- One of two upright side walls of an underwater tracked chassis. It ties the drive, the wheel pivots and the track's idler together.
- Datum: y from the chassis's drive end, z from the floor.
- Sprocket's bearing housing at y 126, z 255: 68 mm barrel, four M8 screws and two 10 mm dowels on a 92 mm circle. Screws at 45°, dowels below and behind. It brings up to 7 kN along the wall.
- Wheel pivots with 25.6 mm tails at y 375 and 800, z 167. They pass into 30 mm square cross tubes.
- A 40 mm square idler beam passes through at y 970, z 234.
- M8 screws at y 440, z 280 (roller) and y 588, z 222 (anode); M4 earth screw at y 272, z 286.
- Welded on, where no slot may lie: posts 30 mm wide inside at y 312 and 772, from z 182 up; brackets 20 mm wide outside at y 233 and 588, z 236 to 240.
- Room: y 77 to 1,104, z 135 to 303.
- Silty fresh water must run through; stones over 12 mm must not.
- 120 a year.

The wall is a flat plate with many openings, welded to tubes, so I laser cut it from 4 mm S355. That thickness bears the housing's dowels. The pull goes through the bearing's axis, not midway between the dowels, so they share it unevenly; but even all 7 kN on one of them, on 10 × 4 mm, is 175 MPa, half of the steel's yield.

Water passes through 57 upright slots, 8 mm wide and 82 mm high, at 12 mm pitch. They keep the larger stones out. They end at z 188 and z 270, which leaves a solid strip 46 mm high below, where the pivots and cross tubes pull, and one of 32 mm above. The slots keep clear of the bearing housing's holes and of the idler beam.

The beam's opening has 0.4 mm of play for the weld. The housing's opening is 69 mm, so the barrel never touches it and the dowels alone set its place. Welding would move finished dowel holes, so they are drilled and reamed afterwards, through wall and housing together. The outline is 1,026 × 160 mm.

CAD program (CadQuery, mm):

```python
"""Frame wall."""

import math
import cadquery as cq

CAGE_BOTTOM = 152
CAGE_END = 1104  # inside of the rear face
MESH_HOLE = 8  # width of the water slots
WALL_T = 4
WALL_FRONT, WALL_BOTTOM, WALL_TOP = 78, 142, 302
WALL_SLOTS = ((194, 2), (256, 3), (340, 20), (608, 12), (800, 12), (1004, 8))  # y of each row's first slot, how many
WALL_SLOT_PITCH, WALL_SLOT_Z, WALL_SLOT_H = 12, 229, 82
WALL_EARTH = (272, 286)
ANODE_AT = (588, 222)
TUBE = 30
TUBE_WALL = 2
TUBE_R = 3
BEAM, BEAM_Y = 40, 970
WHEEL_D = 150
SPROCKET_Y, SPROCKET_Z, SPROCKET_R = 126, 255, 63  # R: where the track's links lie
DOWEL_D = 10  # two carry the track's pull into the wall
IDLER_Y, IDLER_Z = 1114, 234
ROLLER_Y = 440
ROLLER_D = 70
BOGIE_Y = (375, 800)
HOUSING_PCD = 92
HOUSING_D = 68
PIVOT_Z = CAGE_BOTTOM + TUBE / 2
CLEAR = {3: 3.4, 4: 4.5, 5: 5.5, 6: 6.6, 8: 9, 10: 11, 12: 13.5}


def polar(r, angle):
    return r * math.cos(math.radians(angle)), r * math.sin(math.radians(angle))


def ring_of(pcd, count, first=0):
    return [polar(pcd / 2, first + 360 * k / count) for k in range(count)]


def tangent_angle(a, b):
    """Direction from their centres to where a line touches circle a and then circle b, going anticlockwise."""
    return math.degrees(math.atan2(b[1] - a[1], b[0] - a[0]) - math.acos((a[2] - b[2]) / math.dist(a[:2], b[:2])))


TOP_RUN = tangent_angle((IDLER_Y, IDLER_Z, WHEEL_D / 2), (SPROCKET_Y, SPROCKET_Z, SPROCKET_R))
ROLLER_Z = SPROCKET_Z + (SPROCKET_R - ROLLER_D / 2 - (ROLLER_Y - SPROCKET_Y) * polar(1, TOP_RUN)[0]) / polar(1, TOP_RUN)[1]
HOUSING_SCREWS = ring_of(HOUSING_PCD, 4, 45)
HOUSING_DOWELS = ring_of(HOUSING_PCD, 4)[:2]  # under the axis and behind it
WALL_HOLES, WALL_DOWEL_HOLES = ([(SPROCKET_Y + v, SPROCKET_Z - u) for u, v in places] for places in (HOUSING_SCREWS, HOUSING_DOWELS))


def make_frame_wall():
    slots = [(first + k * WALL_SLOT_PITCH, WALL_SLOT_Z) for first, count in WALL_SLOTS for k in range(count)]
    beam_hole = (
        cq.Workplane("YZ", origin=(0, BEAM_Y, IDLER_Z))
        .rect(BEAM + 0.4, BEAM + 0.4)
        .extrude(WALL_T)
        .edges("|X")
        .fillet(TUBE_R)
    )
    wall = (
        cq.Workplane("YZ")
        .moveTo((WALL_FRONT + CAGE_END) / 2, (WALL_BOTTOM + WALL_TOP) / 2)
        .rect(CAGE_END - WALL_FRONT, WALL_TOP - WALL_BOTTOM)
        .extrude(WALL_T)
        .edges("|X")
        .fillet(2)
        .pushPoints(slots)
        .slot2D(WALL_SLOT_H, MESH_HOLE, 90)
        .cutBlind(WALL_T)
        .cut(beam_hole)
    )
    for d, places in (
        (HOUSING_D + 1, [(SPROCKET_Y, SPROCKET_Z)]),
        (TUBE - 2 * TUBE_WALL + 0.1, [(y, PIVOT_Z) for y in BOGIE_Y]),
        (CLEAR[8], [(ROLLER_Y, ROLLER_Z), ANODE_AT] + WALL_HOLES),
        (DOWEL_D, WALL_DOWEL_HOLES),
        (4, [WALL_EARTH]),  # tapped
    ):
        wall = wall.pushPoints(places).circle(d / 2).cutBlind(WALL_T)
    return wall


result = make_frame_wall()
```
